This plate is the rear half of a folding knife's handle; 20,000 are needed a year. Positions are in mm from the pivot axis, butt toward −x. A 1.2 mm steel lock plate lies flush in its inner face, with corners (x, y, radius) at (−0.6, 16.8, 0), (−3.2, 16.7, 15.5), (−52.7, −1.3, 15.5), (−94.4, −5, 4), (−96.2, −13.3, 2.6), (−71.6, −15.6, 100), (−12, −17.3, 20), (1.9, −15.4, 0), and a 15.5 radius round the pivot. Its upper edge, for 33 mm behind the pivot, is a spring bar that the gripping hand must not push. A pivot tube enters from outside with a 26 mm seat, 1.4 high, flats at x = ±11.5, under a 33 mm flange. Flush M2 screws, heads 4.4, sit at (−93, −11), (−71.6, −12.9) and (−13, −13.9). Collars 3.2 across, 0.8 high, stand behind the lock plate at (−86, −10.3) and (−80.2, −10.3), and take the M2 screws of a pocket clip from outside. The handle shares 9 N m in its plane, in rain and mud.

The pocket, the keyed opening and the outline would all cost machine time in plate, so the scale is die-cast in aluminium A380. Only the small holes are drilled and countersunk. Rim, slots and pocket have 3 degrees of draft.

At 2.9 mm thick, the plate keeps 1.7 mm behind the lock plate. That holds the 1.4 mm seat without touching the steel, and leaves 0.6 mm under the 1.1 mm deep countersinks. The pocket's mouth is 0.2 mm larger all round than the lock plate. With its draft, the keyed opening is about 0.3 mm wider than the seat where it is tightest, so the tube can turn by only a degree or so. Holes of 3.4 mm clear the collars.

Beside the spring bar the outline runs straight, 17 mm from the pivot, just outside the bar's edge. The pocket is open there, since its 0.2 mm of room reaches the outline, but a finger meets the scale first. The 1.2 mm bevel stops along this guard. Three slots, 3.8 mm wide, save weight.

The part in FreeCAD (millimetres):

```python
"""Rear scale."""

import FreeCAD as App
import Part
from FreeCAD import Vector
from math import cos, radians, sin, sqrt, tan


def polar(r, angle, about=Vector(0, 0, 0)):
    return about + Vector(r * cos(radians(angle)), r * sin(radians(angle)), 0)


scale_t, scale_bevel, bevel_end, corner_r = 2.9, 1.2, -2.5, 2
draft = 3  # on the rim, the slots, the keyed opening and the pocket
nose_r, nose_start = 17, -45
back_arc = [Vector(-97.5, -14.4, 0), Vector(-28, -18.7, 0), Vector(-4, -18.2, 0)]
belly_arc = [Vector(-90.3, 2.7, 0), Vector(-55.5, 8.8, 0), Vector(-36, 7, 0)]
butt_crown = Vector(-95, -4.4, 0)
slot_w, slot_lip, slot_count, slot_pitch, slot_angle = 3.8, 0.3, 3, 10.3, 44
long_slots = (-47, -6.7), 18.5  # middle of the first, and length between centres
key_d = 26
key_flats = 23
key_play = 0.1
standoff_at = [Vector(-93, -11, 0), Vector(-71.6, -12.9, 0)]
stop_r = 19
stop_angle = 227
screw_hole = 2.2
head_d = 4.4
tang_r = 16.2
liner_t, liner_r, liner_play, liner_tangent = 1.2, 15.5, 0.2, 277
liner_tail = [
    (Vector(-94.4, -5, 0), 4),
    (Vector(-96.2, -13.3, 0), 2.6),
    (Vector(-71.6, -15.6, 0), 100),
    (Vector(-12, -17.3, 0), 20),
]  # corners (point, radius) round the butt and along the back
slit_w = 1.45
collar_hole = 3.4
bar_angle = 20
bar_r = 14
bar_tail = -50
bar_tip = 92
guard_l = 33  # the scale fills its finger hollow to guard the bar
lock_angle = 95
clip_y = -10.3
clip_screws = [Vector(-86, clip_y, 0), Vector(-80.2, clip_y, 0)]
stop_at = polar(stop_r, stop_angle)
posts = [*standoff_at, stop_at]
bar_end = polar(tang_r, lock_angle - bar_angle).x


def rounded(corners):
    """Edges from the first to the last of corners (point, radius), rounded in between."""
    points = [point for point, _ in corners]
    edges, start = [], points[0]
    for i in range(1, len(corners) - 1):
        at, r = corners[i]
        back = (points[i - 1] - at).normalize()
        ahead = (points[i + 1] - at).normalize()
        half = back.getAngle(ahead) / 2
        middle = at + (back + ahead).normalize() * (r / sin(half) - r)
        first, last = at + back * (r / tan(half)), at + ahead * (r / tan(half))
        edges += [Part.makeLine(start, first), Part.Arc(first, middle, last).toShape()]
        start = last
    return edges + [Part.makeLine(start, points[-1])]


def corner_round(first, second, at, r):
    """Start, middle and end of the arc that rounds the corner where two circles cross."""
    across = second.Center - first.Center
    d = across.Length
    r1, r2 = first.Radius - r, second.Radius - r
    along = (d**2 + r1**2 - r2**2) / (2 * d)
    aside = sqrt(r1**2 - along**2)
    across.normalize()
    side = Vector(-across.y, across.x, 0)
    centres = [first.Center + across * along + side * s for s in (aside, -aside)]
    centre = min(centres, key=lambda p: p.distanceToPoint(at))
    start, end = [c.Center + (centre - c.Center).normalize() * c.Radius for c in (first, second)]
    return start, centre + (at - centre).normalize() * r, end


def tangent_arc(edge, end):
    """An arc that carries on from an edge to a point."""
    start, tangent = edge.valueAt(edge.LastParameter), edge.tangentAt(edge.LastParameter)
    length = (end - start).Length
    chord = (end - start).normalize()
    middle = start + (tangent + chord) * (length / (2 * (1 + tangent.dot(chord))))
    return Part.Arc(start, middle, end).toShape()


def beside(outline, d, z):
    """A closed outline's wire, moved by d to the right of its path and up to z."""

    def right(edge, parameter):
        tangent = edge.tangentAt(parameter)
        return Vector(tangent.y, -tangent.x, 0)

    up = Vector(0, 0, z)
    corners = []
    for i, edge in enumerate(outline):
        before = outline[i - 1]
        a, b = right(before, before.LastParameter), right(edge, edge.FirstParameter)
        corners.append(edge.valueAt(edge.FirstParameter) + (a + b) * (d / (1 + a.dot(b))) + up)

    edges = []
    for edge, start, end in zip(outline, corners, corners[1:] + corners[:1]):
        if isinstance(edge.Curve, Part.Line):
            edges.append(Part.makeLine(start, end))
        else:
            half = (edge.FirstParameter + edge.LastParameter) / 2
            middle = edge.valueAt(half) + right(edge, half) * d + up
            edges.append(Part.Arc(start, middle, end).toShape())
    return Part.Wire(edges)


def drafted(outline, *sections):
    """The solid between two sections (distance to the right, height) of an outline."""
    return Part.makeLoft([beside(outline, d, z) for d, z in sections], True, True)


def on_bar(along, across):
    """A point along the lock bar's thrust and across it, from the pivot."""
    return polar(across, bar_angle + 90, polar(along, bar_angle))


def scale_plan():
    """The scale's outline, clockwise, with the corners of its butt rounded."""
    nose = [polar(nose_r, a) for a in (nose_start, 90, bar_angle + 90)]
    back = Part.Circle(*back_arc)
    butt = Part.Circle(back_arc[0], butt_crown, belly_arc[0])
    belly = Part.Circle(*belly_arc)
    low = corner_round(back, butt, back_arc[0], corner_r)
    high = corner_round(butt, belly, belly_arc[0], corner_r)

    # The hollow leaves the belly and meets the guard's straight edge, tangent to both
    belly_edge = Part.Arc(high[2], belly_arc[1], belly_arc[2]).toShape()
    end, tangent = belly_arc[2], belly_edge.tangentAt(belly_edge.LastParameter)
    across = polar(1, bar_angle + 90)
    run = (nose_r - across.dot(end)) / across.dot(tangent)
    hollow_end = end + tangent * run + polar(run, bar_angle)

    nose_edge = Part.Arc(nose[2], nose[1], nose[0]).toShape()
    return [
        nose_edge,
        tangent_arc(nose_edge, back_arc[2]),
        Part.Arc(back_arc[2], back_arc[1], low[0]).toShape(),
        Part.Arc(*low).toShape(),
        Part.Arc(low[2], butt_crown, high[0]).toShape(),
        Part.Arc(*high).toShape(),
        belly_edge,
        tangent_arc(belly_edge, hollow_end),
        Part.makeLine(hollow_end, nose[2]),
    ]


def slot_outline(length):
    """A slot about the origin, with the given length between centres."""
    end = polar(length / 2, slot_angle)
    tip = polar(slot_w / 2, slot_angle)
    side = polar(slot_w / 2, slot_angle + 90)
    return [
        Part.makeLine(-end - side, end - side),
        Part.Arc(end - side, end + tip, end + side).toShape(),
        Part.makeLine(end + side, -end + side),
        Part.Arc(-end + side, -end - tip, -end - side).toShape(),
    ]


def scale_blank(rows):
    """A scale's body, inner face on z = 0, with the given rows of slots."""
    plan = scale_plan()
    flare = scale_t * tan(radians(draft))
    plate = drafted(plan, (0, 0), (flare, scale_t))
    bevel_top = flare + scale_bevel
    bevel_foot = bevel_top - scale_t * tan(radians(45 + draft / 2))
    bevelled = drafted(plan, (bevel_foot, 0), (bevel_top, scale_t))

    # The bevel ends in a facet beside the ring, and stops along the guard
    facet = Part.makePolygon([
        Vector(bevel_end - 2 * scale_t, -2 * nose_r, -scale_t),
        Vector(bevel_end + scale_t, -2 * nose_r, 2 * scale_t),
        Vector(2 * nose_r, -2 * nose_r, 2 * scale_t),
        Vector(2 * nose_r, -2 * nose_r, -scale_t),
        Vector(bevel_end - 2 * scale_t, -2 * nose_r, -scale_t),
    ])
    beside_ring = Part.Face(facet).extrude(Vector(0, 4 * nose_r, 0))
    seats = [(Vector(0, 0, 0), nose_r), (on_bar(-guard_l / 2, nose_r), guard_l / 2 + corner_r)]
    cones = [Part.makeCone(r + scale_t, r, scale_t, at) for at, r in seats]
    blank = plate.common(bevelled.multiFuse([beside_ring, *cones])).removeSplitter()

    for (x, y), length in rows:
        slot = drafted(slot_outline(length), (0, 0), (flare, scale_t))
        for i in range(slot_count):
            blank = blank.cut(slot.translated(Vector(x + i * slot_pitch, y, 0)))
    top = max(blank.Faces, key=lambda f: f.CenterOfMass.z)
    lips = [e for w in top.Wires if not w.isSame(top.OuterWire) for e in w.Edges]
    return blank.makeChamfer(slot_lip, lips)


def key_outline(play=0):
    """The seat with two flats that keys the tube to the rear scale, larger by play across."""
    r, x = (key_d + play) / 2, (key_flats + play) / 2
    y = sqrt(r**2 - x**2)
    return [
        Part.Arc(Vector(x, y, 0), Vector(0, r, 0), Vector(-x, y, 0)).toShape(),
        Part.makeLine(Vector(-x, y, 0), Vector(-x, -y, 0)),
        Part.Arc(Vector(-x, -y, 0), Vector(0, -r, 0), Vector(x, -y, 0)).toShape(),
        Part.makeLine(Vector(x, -y, 0), Vector(x, y, 0)),
    ]


def liner_outline():
    """The lock plate, or liner, before its spring bar is slit free, anticlockwise."""
    edge = nose_r - liner_play
    bend = on_bar(edge * tan(radians(bar_angle + 90 - bar_tip) / 2), edge)  # the bar's edge follows the nose
    plan = rounded([(polar(edge, bar_tip), 0), (bend, liner_r), (on_bar(bar_tail, edge), liner_r), *liner_tail,
                    (polar(liner_r, liner_tangent), 0)])
    ring = Part.Arc(polar(liner_r, liner_tangent), polar(liner_r, 0), polar(liner_r, bar_tip)).toShape()
    return [*plan, ring, Part.makeLine(polar(liner_r, bar_tip), polar(edge, bar_tip))]


def nest():
    """The liner's pocket, open along the guard."""
    start, end = -guard_l, bar_end + slit_w
    low, high = bar_r, bar_r + nose_r / 2
    corners = [on_bar(start, low), on_bar(end, low), on_bar(end, high), on_bar(start, high)]
    opening = [Part.makeLine(a, b) for a, b in zip(corners, corners[1:] + corners[:1])]

    # Drafted towards its floor
    inset = liner_t * tan(radians(draft))
    pocket = drafted(liner_outline(), (liner_play, 0), (liner_play - inset, -liner_t))
    return pocket.fuse(drafted(opening, (0, 0), (-inset, -liner_t))).removeSplitter()


def rear_casting():
    flare = scale_t * tan(radians(draft))
    key = drafted(key_outline(key_play), (0, 0), (flare, scale_t))
    casting = scale_blank([long_slots]).cut(key)
    return casting.mirror(Vector(0, 0, 0), Vector(0, 0, 1)).cut(nest())


# Drilled from the outer face
outside = Vector(0, 0, -scale_t)
rear = rear_casting()
for at in posts:
    rear = rear.cut(Part.makeCylinder(screw_hole / 2, scale_t, at + outside))
    rear = rear.cut(Part.makeCone(head_d / 2, screw_hole / 2, (head_d - screw_hole) / 2, at + outside))
for at in clip_screws:
    rear = rear.cut(Part.makeCylinder(collar_hole / 2, scale_t, at + outside))

result = rear.removeSplitter()
Part.show(result)
```
